- Keeps spray out of a drone's body where the battery socket comes through the roof.
- Datum: the middle of the socket.
- Roof: flat, powder-coated aluminium with an opening of 75 x 33 mm.
- Socket: body 72 x 30 mm, flange 108 x 40 mm with 5 mm corners. The flange's underside stays 1.4 mm above the roof.
- Two 6 mm spacers stand on the roof at ±46 mm, along the length.
- The socket must still float 1.3 mm each way, so that the battery can centre it.
- 2,000 a year, in the wet.

A stiff seal would hold the socket still, so it has to be soft: closed-cell foam, which shears sideways with little force and doesn't soak up water.

The gap is 1.4 mm. Foam 2 mm thick is squeezed by 30% there, enough to follow an uneven powder coat. The outline is the flange's, so no edge sticks out to be torn when a battery is dropped in. The opening fits the socket's body at 72 x 30 mm; it is smaller than the roof's, so the foam's lip covers the gap round the body. Along the long sides only 3.5 mm lies on the roof, which is the narrowest part of the seal. Two 6 mm holes fit closely round the spacers.

It is cut from sheet with a steel-rule die, which costs little and makes outline and holes in one stroke. Glue on the roof side keeps it in place when the socket is lifted out.

CAD program (FreeCAD, mm):

```python
"""Socket gasket. Foam that seals the floating battery socket to the roof."""

import FreeCAD as App
import Part
from FreeCAD import Vector

SOCKET_L = 72
SOCKET_W = 30
SOCKET_PITCH = 92
SOCKET_FLANGE = (108, 40, 5)
SPACER_D = 6
GASKET_T = 2


def slab(length, width, corner):
    box = Part.makeBox(length, width, GASKET_T, Vector(-length / 2, -width / 2, 0))
    uprights = [e for e in box.Edges if e.BoundBox.ZLength > GASKET_T / 2]
    return box.makeFillet(corner, uprights)


gasket = slab(*SOCKET_FLANGE)
gasket = gasket.cut(slab(SOCKET_L, SOCKET_W, 3))
for side in (1, -1):
    at = Vector(side * SOCKET_PITCH / 2, 0, 0)
    gasket = gasket.cut(Part.makeCylinder(SPACER_D / 2, GASKET_T, at))

result = gasket
Part.show(result)
```
